- Closes the back of a servo motor over its encoder, and carries the encoder's socket housing, so that both come off together.
- Datum: shaft axis and joint face; z rearward, y up.
- Bracket in front: 174 mm square with stepped corners; O-ring 157 × 2 in its face; four M5 × 16 cap screws, radius 91, from 60° every 90°.
- Encoder: 50 across, to z 17. Its lead loops at radius 36, to z 20.
- Socket housing: sits at y 99, centred on x 23, z 13. M3 screws at (x 11.5, z 5.5), (34.5, 5.5) and (23, 25.5). Leads pass at its centre in a soft sleeve 11 across.
- A machine guard stands 64 mm behind the joint.
- Coolant and chips outside; about 80 °C inside. No working load.
- Quantity: 1,500 a year.

Only the middle has to be deep, so the cover is a 10 mm plate with a round cap, 96 mm across at its end. It is 29 mm long in all, well short of the guard. Inside, the cap is 25 mm deep and leaves 5 mm behind the looped lead.

Gravity die cast A356 gives the 4 mm cap walls, the draft and the socket's pedestal in one piece. The pedestal runs from the cap up to y 99, where it is milled flat. A duct, 21 mm wide at the joint, leads the wires up inside it, and a 10.5 mm hole grips the 11 mm sleeve. Low shoulders on both sides give the two front M3 screws more metal.

The plain joint face is milled to press on the O-ring. The M5 heads are sunk 5 mm, with 5 mm of metal left under them. Tumbling breaks the edges before painting.

The model, in CadQuery:

```python
"""Rear cover."""

from math import cos, radians, sin, tan
import cadquery as cq

SIDE = 174
HALF = SIDE / 2
BAND = 54                               # half the width of each flat
DIAGONAL, ROOT_R = 68.5, 4              # where the stepped corner's slant begins; it clears the washers of the M12 bolts that hold the motor's front flange
HOUSING_L, FRONT_L, STACK_L, REAR_L, COVER_T = 70, 33, 61, 62, 10
FRONT_Z = HOUSING_L
STACK_Z = FRONT_Z + FRONT_L
REAR_Z = STACK_Z + STACK_L
COVER_Z = REAR_Z + REAR_L
DRAFT = 1.5
SIDE_DRAFT = 1
ROOM_R = 76
CAST_R = 3
PITCH = {3: 0.5, 4: 0.7, 5: 0.8, 6: 1, 8: 1.25}
CLEAR = {3: 3.4, 4: 4.5, 5: 5.5, 6: 6.6}                                      # ISO 273
COUNTERBORE = {3: 6, 4: 8, 5: 9.5, 6: 11}
THREAD_DEPTH = {"face": 19, "tie": 17, "cover": 13, "brake": 12, "box": 9, "small": 8, "post": 6.5}
BOLT_R = 91
FACE_ANGLE = 60
COVER_SINK = 5
CAP_D, CAP_L, COVER_WALL, COVER_CORNER, DUCT_TOP = 96, 29, 4, 6, 70
PEDESTAL_Y = 99
ELBOW_X = 23
ELBOW_Z = 239
ELBOW_W = 29
ELBOW_H = 26.5
ELBOW_WAY_D = 10.5
ELBOW_RIB_D = 8.5
ELBOW_SCREWS, ELBOW_FOOT_SCREW = [(-11.5, 7.5), (11.5, 7.5)], (0, -12.5)
ELBOW_RIB_X = ELBOW_SCREWS[1][0] + ELBOW_RIB_D / 2


def turn(point, angle):
    """A point of the plane, turned about the origin; a corner radius stays with it."""
    c, s = cos(radians(angle)), sin(radians(angle))
    return (point[0] * c - point[1] * s, point[0] * s + point[1] * c, *point[2:])


def four(radius, first):
    return [turn((radius, 0), a) for a in range(first, first + 360, 90)]


def box_corners(x0, y0, x1, y1, radius):
    return [(x0, y0, radius), (x1, y0, radius), (x1, y1, radius), (x0, y1, radius)]


def lean(height, draft=DRAFT):
    return height * tan(radians(draft))


def figure(corners):
    """A sketch through (x, y) corners; a third number rounds that corner."""
    points = [c[:2] for c in corners]
    sketch = cq.Sketch().polygon(points + points[:1])
    for x, y, radius in (c for c in corners if len(c) > 2):
        sketch = sketch.reset().vertices(cq.selectors.NearestToPointSelector((x, y, 0))).fillet(radius)
    return sketch.reset()


def prism(corners, start, end, draft=0):
    """A figure drawn from one level to another; it narrows by the draft on its way."""
    return cq.Workplane("XY", origin=(0, 0, start)).placeSketch(figure(corners)).extrude(end - start, taper=draft)


def turned(corners):
    """A (radius, z) profile revolved about z."""
    return cq.Workplane("XZ").placeSketch(figure(corners)).revolve(360, (0, 0, 0), (0, 1, 0))


def tap_drill(size):
    return round(size - PITCH[size] + 0.001, 1)


def tapped(size, depth):
    """A blind thread at its major diameter; the tap drill goes three pitches deeper."""
    core, end = tap_drill(size) / 2, depth + 3 * PITCH[size]
    return turned([(0, 0), (size / 2, 0), (size / 2, -depth), (core, -depth), (core, -end), (0, -end - 0.36 * core)])


COVER_SCREWS = four(BOLT_R, FACE_ANGLE)
COVER_GROW = lean(REAR_L, SIDE_DRAFT)   # the cover continues the rear bracket's outline


def cover_outline():
    """Four flats with stepped corners, grown all round for draft."""
    band, slant = BAND + COVER_GROW, DIAGONAL + COVER_GROW * tan(radians(22.5))
    edge, root = COVER_CORNER + COVER_GROW, ROOT_R - COVER_GROW
    quarter = [(HALF, -band, edge), (HALF, band, edge), (slant, band, root), (band, slant, root)]
    return [turn(p, a) for a in range(0, 360, 90) for p in quarter]


def rear_cover_casting():
    w, inner, rib = ELBOW_W / 2 + lean(CAP_L), ELBOW_W / 2 - COVER_WALL, ELBOW_RIB_X + lean(ELBOW_H + COVER_T)
    foot = CAP_D / 2 + lean(CAP_L - COVER_T)
    plate = prism(cover_outline(), -1, COVER_T, DRAFT).faces(">Z").edges().fillet(2)
    cap = turned([(0, COVER_T - 1), (foot + CAST_R + 0.5, COVER_T - 1), (foot + CAST_R + 0.5, COVER_T),
                  (foot, COVER_T, CAST_R), (CAP_D / 2, CAP_L, CAST_R + COVER_WALL), (0, CAP_L)])
    pedestal = prism(box_corners(ELBOW_X - w, 12, ELBOW_X + w, PEDESTAL_Y + 2, 1.5), -1, CAP_L - 0.3, DRAFT)
    ribs = prism(box_corners(ELBOW_X - rib, HALF - 6, ELBOW_X + rib, PEDESTAL_Y + 1.8, 1.5), -1, COVER_T + 1.5, DRAFT)
    room = turned([(0, -1), (ROOM_R + 0.5, -1), (ROOM_R, COVER_T - COVER_WALL, CAST_R),
                   (CAP_D / 2 - COVER_WALL + 0.5, COVER_T - COVER_WALL, CAST_R),
                   (CAP_D / 2 - COVER_WALL, CAP_L - COVER_WALL, CAST_R), (0, CAP_L - COVER_WALL)])
    duct = prism(box_corners(ELBOW_X - inner, 16, ELBOW_X + inner, DUCT_TOP, CAST_R), -1, CAP_L - COVER_WALL - 0.5, DRAFT)
    return plate.union(cap).union(pedestal).union(ribs).cut(room).cut(duct)


# what is left between the milled ends and flats
milled = cq.Workplane("XY", origin=(-HALF - 1, -HALF - 1, 0)).box(
    SIDE + 2, HALF + 1 + PEDESTAL_Y, CAP_L, centered=False
)
rear_face = cq.Workplane("XY", origin=(0, 0, COVER_T))
# the elbow's seat looks up; its own y points to the front
elbow_seat = cq.Workplane(cq.Plane(origin=(ELBOW_X, PEDESTAL_Y, ELBOW_Z - COVER_Z), xDir=(1, 0, 0), normal=(0, 1, 0)))
thread = tapped(3, THREAD_DEPTH["small"]).val()

result = (
    rear_cover_casting()
    .intersect(milled)
    .copyWorkplane(rear_face)
    .pushPoints(COVER_SCREWS)
    .cboreHole(CLEAR[5], COUNTERBORE[5], COVER_SINK)
    .copyWorkplane(elbow_seat)
    .pushPoints([(0, 0)])
    .hole(ELBOW_WAY_D, PEDESTAL_Y - DUCT_TOP + 2)
    .copyWorkplane(elbow_seat)
    .pushPoints(ELBOW_SCREWS + [ELBOW_FOOT_SCREW])
    .cutEach(lambda loc: thread.moved(loc), True)
)
```
